- Closes the inner face of a hollow, welded cradle arm, towards the workpiece.
- Datum: the tilt axis, which crosses the plate at right angles.
- Side walls 318 mm apart; the beam's top 115 mm below the axis; the seat of the counterweights 130 mm above it.
- Behind it, eight M12 cap screws on a 124 mm circle, the first level with the axis, fasten the arm to its reducer. Their heads are 18 mm across and 12 mm high, and seat 20 mm behind this plate, which leaves 8 mm free. They are put in and tightened through this plate.
- The reducer's grease inlet lies on the axis and must stay reachable.
- Dust and dropped screws must not enter in use.
- Welded in, stress relieved, then painted. Yearly need: 20.

Screws and grease inlet have to be reached through a wall that is otherwise closed. I give each its own hole instead of one large opening, so most of the wall stays whole and no cover has to be made. The holes are 22 mm, which passes an 18 mm screw head with 2 mm to spare all round. Snap-in plugs for 6 mm plate shut them.

Eight holes on 124 mm leave 25 mm of steel between neighbours, and the ninth, in the centre, leaves 40 mm to the ring.

The plate is 318 x 245 mm, cut to fill the space between the walls, the beam and the seat, and welded along its edges. S235, 6 mm thick, suits both the welds and the plugs. All nine holes come from the same laser cut as the outline, so nothing needs drilling.

CAD program (FreeCAD, mm):

```python
"""Drive inner plate. The left inner plate, with the way to the tilt reducer's grease inlet"""

import math
import FreeCAD as App
import Part
from FreeCAD import Vector

CRADLE_HALF = 165
SKIN_T = 6
INSIDE_W = 2 * (CRADLE_HALF - SKIN_T)
BEAM_Z = -115
ARM_TOP = 130
PIVOT_PCD, PIVOT_BOLTS, PLUG_D = 124, 8, 22


def sin(angle):
    return math.sin(math.radians(angle))


def cos(angle):
    return math.cos(math.radians(angle))


def circle_of(pcd, count, start=0):
    """Points of a bolt circle."""
    return [(pcd / 2 * cos(start + 360 * k / count), pcd / 2 * sin(start + 360 * k / count)) for k in range(count)]


def bore(shape, z, points, d, depth):
    """Plain holes that go down from z."""
    return shape.cut([Part.makeCylinder(d / 2, depth, Vector(x, y, z - depth)) for x, y in points])


PIVOT_SCREWS = circle_of(PIVOT_PCD, PIVOT_BOLTS)


def arm_plate(low, high, thickness):
    """A plate between the cradle's sides, with y = 0 on the tilt axis."""
    return Part.makeBox(INSIDE_W, high - low, thickness, Vector(-INSIDE_W / 2, low, 0))


def make_inner_plate():
    plate = arm_plate(BEAM_Z, ARM_TOP, SKIN_T)
    return bore(plate, SKIN_T, PIVOT_SCREWS, PLUG_D, SKIN_T)


result = bore(make_inner_plate(), SKIN_T, [(0, 0)], PLUG_D, SKIN_T)
Part.show(result)
```
